One half of a toy-sized gearbox, this part carries the inner ends of the gear axes and half the motor; 100,000 a year, greased, indoors. With z along the output shaft from the outer face and x toward the nose, the lid meets it at z = 8.75 and its body is 22.5 mm wide; the 5.4 mm shaft brings up to 5 N and a free gear with its underside at z = 7.5, while a 2 mm pin at x = -11.25 starts at z = 1.2 and carries a 14.2 mm crown gear, underside at z = 4.7, pressed down by its teeth. The motor (20.1 mm round, 15.1 across flats) lies along x at z = 8.75 with its front at x = -26.3, from which a 6.1 mm boss stands out 1.6 mm, and an elastic strap that catches at x = -32 holds it; M3 screws pass at x = -20.5, y = ±8.75 through a flat 10 mm bracket on the outer face, and the nose needs a 3 mm mounting hole at x = 14.3. Two 2.2 mm tapping screws, with heads 4.2 mm across and 1.8 mm high, close the case.

Bearings, gear seats and motor cradle in one piece, 100,000 times a year, call for injection moulding. ABS holds its size and is stiff enough with 1.2 mm walls.

The shaft runs in a tube 7.4 mm long, whose end also supports the free gear. Draft widens its bore from 5.6 mm at the outer face to about 5.75 mm inside.

The crown gear rests on a ring of 4.2 to 5.2 mm radius, a wider base than the pin's boss inside it. The pin stands in a blind socket 3.4 mm deep.

Four pegs, 1.6 mm across, locate the lid. Two closing screws enter from the outer face, and their heads sink 2 mm so that the bracket lies flat over them. Webs join the rear bosses to the wall, which avoids thin steel in the mould.

The strap's hook is steep toward the nose and ramped toward the motor, so the strap slides on and stays.

The model, in CadQuery:

```python
"""Case base."""

import math
import cadquery as cq

DRAFT = 0.6  # degrees, on moulded walls
SLOPE = math.tan(math.radians(DRAFT))
LEAD_IN = 0.3
CASE_W = 22.5
CASE_WALL = 1.2
CASE_NOSE, CASE_BACK, CASE_CORNER = 11.2, -26.3, 5
SPLIT = 8.75  # the halves meet on the motor's axis
NECK_END, NECK_D = -37.5, 22.4
MOUNT_X, MOUNT_PITCH, MOUNT_HOLE, MOUNT_BOSS = -20.5, 17.5, 3.1, 5
MOUNTS = [(MOUNT_X, side * MOUNT_PITCH / 2) for side in (-1, 1)]
CASE_SCREW_X, CASE_SCREW_PITCH, CASE_SCREW_SINK = -23, 9.6, 2
CASE_SCREWS = [(CASE_SCREW_X, side * CASE_SCREW_PITCH / 2) for side in (-1, 1)]
PEGS = [(x, side * y) for x, y in ((8.5, 8.5), (-24.4, 9.3)) for side in (-1, 1)]
PEG_D, PEG_H = 1.6, 2.5
BOSS_WEB, BOSS_WEB_X, BOSS_WEB_PITCH = (4, 3), -24, 14  # joins the three bosses in each rear corner fully to one another and to the wall
LUG_X, LUG_END, LUG_W, LUG_T, LUG_HOLE = 14.3, 17, 5.4, 2.5, 3
HOOK_X, HOOK_L, HOOK_W, HOOK_H = -32, 3, 3, 1.8
PIN_D = 2
PIN_SOCKET = 2.04
MODULE = 0.5
SMALL_TEETH = 15
LARGE_TEETH = 30
PIN_X = -MODULE * (SMALL_TEETH + LARGE_TEETH) / 2
RUN = 0.2  # running clearance on a diameter
FLOAT = 0.1  # at each thrust face that carries no tooth force
CROWN_Z = (4.7, 5.9, 10.6)  # underside, top of the wheel, top of its pinion
CROWN_SEAT_R = (4.2, 5.2)  # the tooth force holds the crown on this ring, which keeps it from tilting
SECOND_Z = (7.5, 10.3, 14.15)
SHAFT_D = 5.4
CAN_D = 20.1
CAN_FLATS = 15.1
CAN_L = 20
BOSS_D = 6.1
BOSS_H = 1.6


def flatted(d, across, turn=0):
    """A circle with two flats, which face +X and -X until turned."""
    return cq.Sketch().circle(d / 2).rect(across, 2 * d, turn, mode="i")


def cones(points, bottom_r, top_r, height):
    """Upright cones that stand on the given points."""
    cone = cq.Solid.makeCone(bottom_r, top_r, height)
    return cq.Workplane("XY").pushPoints(points).eachpoint(lambda loc: cone.moved(loc))


def case_plan(inset):
    return (
        cq.Sketch()
        .push([((CASE_NOSE + CASE_BACK) / 2, 0)])
        .rect(CASE_NOSE - CASE_BACK - 2 * inset, CASE_W - 2 * inset)
        .reset()
        .vertices(">X")
        .fillet(CASE_CORNER - inset)
        .reset()
    )


def case_half(depth):
    """What both halves share: gear room, bosses, motor cradle and strap hook. It rises from the split on z = 0."""
    room_h = depth - CASE_WALL
    room = (
        cq.Workplane("XY")
        .placeSketch(case_plan(CASE_WALL))
        .extrude(room_h, taper=DRAFT)
        .cut(cones(MOUNTS, MOUNT_BOSS / 2, MOUNT_BOSS / 2 + SLOPE * room_h, room_h))
        .cut(cones(CASE_SCREWS, 2.3, 2.3 + SLOPE * room_h, room_h))
        .cut(cones(PEGS[:2], 1.9, 1.9 + SLOPE * room_h, room_h))
        .cut(cones(PEGS[2:], 2.7, 2.7 + SLOPE * room_h, room_h))
        .cut(
            cq.Workplane("XY")
            .pushPoints([(BOSS_WEB_X, side * BOSS_WEB_PITCH / 2) for side in (-1, 1)])
            .box(*BOSS_WEB, room_h, centered=(True, True, False))
        )
    )
    neck = (
        cq.Workplane("YZ", origin=(NECK_END, 0, 0))
        .placeSketch(flatted(NECK_D, 2 * SPLIT, 90))
        .extrude(CASE_BACK + 1 - NECK_END)
        .intersect(cq.Workplane("XY").rect(-2 * NECK_END, 2 * NECK_D).extrude(depth + 1, taper=DRAFT))
    )
    cradle = (
        cq.Workplane("YZ", origin=(NECK_END - 1, 0, 0))
        .placeSketch(flatted(CAN_D + 0.1, CAN_FLATS + 0.1, 90))
        .extrude(CASE_BACK + 2 - NECK_END)
        .intersect(
            cq.Workplane("XY", origin=(CASE_BACK + SLOPE * room_h - CAN_L / 2, 0, 0))
            .rect(CAN_L, 2 * NECK_D)
            .extrude(depth + 1, taper=DRAFT)
        )
    )
    # seat for the motor's front boss
    boss_seat = (
        cq.Workplane("YZ", origin=(CASE_BACK, 0, 0))
        .circle(BOSS_D / 2 + 0.05)
        .extrude(BOSS_H + 0.3, both=True)
    )
    # hook with a ramp toward the motor
    hook = (
        cq.Workplane("XZ")
        .polyline([(HOOK_X, SPLIT), (HOOK_X, SPLIT + HOOK_H), (HOOK_X - 1, SPLIT + HOOK_H), (HOOK_X - HOOK_L, SPLIT)])
        .close()
        .extrude(HOOK_W / 2, both=True)
    )
    return (
        cq.Workplane("XY")
        .placeSketch(case_plan(0))
        .extrude(depth, taper=DRAFT)
        .faces(">Z")
        .edges("not <X")
        .fillet(0.5)
        .union(neck)
        .cut(room)
        .cut(cradle)
        .cut(boss_seat)
        .cut(cones(MOUNTS, MOUNT_HOLE / 2 + SLOPE * depth, MOUNT_HOLE / 2, depth))
        .union(hook)
    )


pin_seat, shaft_seat, ring_h = CROWN_Z[0] - FLOAT, SECOND_Z[0] - FLOAT, CROWN_Z[0] - CASE_WALL
base = case_half(SPLIT).rotate((0, 0, 0), (1, 0, 0), 180).translate((0, 0, SPLIT))

# long bearing, on which the second gear also rests
base = base.union(cones([(0, 0, CASE_WALL)], 3.85, 3.75, shaft_seat - CASE_WALL)).cut(
    cones([(0, 0)], (SHAFT_D + RUN) / 2, (SHAFT_D + RUN) / 2 + SLOPE * shaft_seat, shaft_seat)
)

# the crown's seat, and the pin's boss inside it
pin_foot = [(PIN_X, 0, CASE_WALL)]
base = (
    base.union(cones(pin_foot, CROWN_SEAT_R[1] + SLOPE * ring_h, CROWN_SEAT_R[1], ring_h))
    .cut(cones(pin_foot, CROWN_SEAT_R[0] - SLOPE * ring_h, CROWN_SEAT_R[0], ring_h))
    .union(cones(pin_foot, 2.3, 2.2, pin_seat - CASE_WALL))
    .copyWorkplane(cq.Workplane("XY", origin=(0, 0, pin_seat)))
    .pushPoints([(PIN_X, 0)])
    .cskHole(PIN_SOCKET, PIN_D + 2 * LEAD_IN, 90, depth=pin_seat - CASE_WALL)
)

# the heads lie sunk under the bracket
base = (
    base.union(cones(CASE_SCREWS, 3, 2.95, CASE_SCREW_SINK + CASE_WALL))
    .cut(cq.Workplane("XY").pushPoints(CASE_SCREWS).circle(2.2).extrude(CASE_SCREW_SINK))
    .cut(cq.Workplane("XY").pushPoints(CASE_SCREWS).circle(1.2).extrude(SPLIT))
)

lug = cq.Workplane("XY", origin=((CASE_NOSE - 1 + LUG_END) / 2, 0, SPLIT - LUG_T)).box(
    LUG_END - CASE_NOSE + 1, LUG_W, LUG_T, centered=(True, True, False)
)
base = (
    base.union(lug)
    .copyWorkplane(cq.Workplane("XY", origin=(0, 0, SPLIT)))
    .pushPoints([(LUG_X, 0)])
    .hole(LUG_HOLE)
)

pegs = cq.Workplane("XY", origin=(0, 0, SPLIT)).pushPoints(PEGS).circle(PEG_D / 2).extrude(PEG_H)
base = base.union(pegs).faces(">Z").edges().chamfer(LEAD_IN)

result = base
```
